A winch drum is driven at one end and merely supported at the other. Design the shaft for the supported end.

Measured from the middle of the bearing, positive toward the drum:
- The bearing's bore is 20 mm; its inner ring ends at 14.5 and is locked to the shaft by an M5 grub screw at 11.
- The drum's hub has a 25 H7 bore from 24 to 52, with a keyway for an 8 x 7 x 25 key. It is fitted from the bearing's side and needs a stop at 52.
- Nothing else supports the drum at this end, so the joint with the hub must carry the bending.
- Bearing load: 420 N at the rated load, 1150 N at the drive's limit with the cable nearly all out, turning relative to the shaft.
- Almost no torque passes.
- Outdoor use; one per winch, 200 a year.

The load is small: 1150 N at 38 mm from the hub's middle is 44 N m, or 28 MPa on a plain 25 mm shaft. The bores of bearing and hub set the diameters, not strength.

What matters is the fit. The moment turns round the shaft, and a sliding seat would fret and open. The hub's seat is therefore 25.045 mm for a press fit in 25 H7, and a 28 mm collar, 7 mm long, stops the hub at 52. Ahead of the hub the shaft drops to 24.98, so the hub slides freely until it reaches its seat.

The journal is 19.98 mm and ends at a shoulder against the bearing's inner ring. A keyway 4 mm deep matches the hub's.

The piece is solid C45 bar, 69 mm long and zinc-plated. Journal and hub seat are turned in one chucking, so they share an axis; then the collar is faced and the keyway milled.

The part in OpenSCAD (millimetres):

```openscad
// Stub shaft, along Z: the bearing's middle lies at z = 285, and the drum toward -Z.

$fn = 96;

PROFILE = 30;
FRAME_L = 600;
POST_X = (FRAME_L - PROFILE) / 2;
EDGE = 0.5;  // chamfer of turned edges
LEAD_IN = 1;  // chamfer of spigots and shaft ends
BLOCK_BORE = 20;
BLOCK_RING = [-6.5, 14.5];  // the inner ring's ends, from the middle
DRUM_X = 25;
DRUM_W = 432;  // between the flanges
FLANGE_T = 4;  // of the drum's flanges
HUB_DISC_T = 8;
HUB_L = 8;  // of the hub, outside its disc
HUB_BORE = 25;
HUB_SPIGOT = HUB_DISC_T + FLANGE_T + 8;
SHAFT_D = 28;  // collar
SHAFT_END = 295;  // outer end
SHAFT_INNER_END = 226;
SHAFT_FIT = 0.02;  // sliding seats lie this much under their bores
HUB_PRESS = 0.045;  // H7/s7: each hub alone takes its shaft's bending moment, so that seat lies this much over the bore
DRUM_KEY = [8, 7, 25];  // DIN 6885: width, height, length
DRUM_KEY_DEEP = 4;
HUB_KEY_IN = 14;  // its middle from the hub's outer end
FLANGE_X = DRUM_X + DRUM_W / 2;  // the flange's inner face
SHOULDER_X = POST_X - BLOCK_RING[1];
HUB_INNER_X = FLANGE_X + FLANGE_T + HUB_DISC_T - HUB_SPIGOT;
HUB_FACE_X = HUB_INNER_X + HUB_SPIGOT + HUB_L;
DRUM_KEY_X = HUB_FACE_X - HUB_KEY_IN;

// (radius, z) along the shaft, from the tip to the end inside the barrel
module drum_shaft_profile() {
    journal = (BLOCK_BORE - SHAFT_FIT) / 2;
    seat = (HUB_BORE - SHAFT_FIT) / 2;
    tight = (HUB_BORE + HUB_PRESS) / 2;
    polygon([
        [0, SHAFT_END],
        [journal - LEAD_IN, SHAFT_END],
        [journal, SHAFT_END - LEAD_IN],
        [journal, SHOULDER_X],
        [seat - EDGE, SHOULDER_X],
        [seat, SHOULDER_X - EDGE],
        [seat, HUB_FACE_X + LEAD_IN],
        [tight, HUB_FACE_X],
        [tight, HUB_INNER_X],
        [SHAFT_D / 2, HUB_INNER_X],
        [SHAFT_D / 2, SHAFT_INNER_END + EDGE],
        [SHAFT_D / 2 - EDGE, SHAFT_INNER_END],
        [0, SHAFT_INNER_END]
    ]);
}

module drum_keyway() {
    translate([HUB_BORE / 2 - DRUM_KEY_DEEP, 0, DRUM_KEY_X])
        rotate([90, 0, 90])
            linear_extrude(SHAFT_D)
                hull()
                    for (s = [-1, 1])
                        translate([0, s * (DRUM_KEY[2] - DRUM_KEY[0]) / 2])
                            circle(d = DRUM_KEY[0]);
}

difference() {
    rotate_extrude() drum_shaft_profile();
    drum_keyway();
}
```
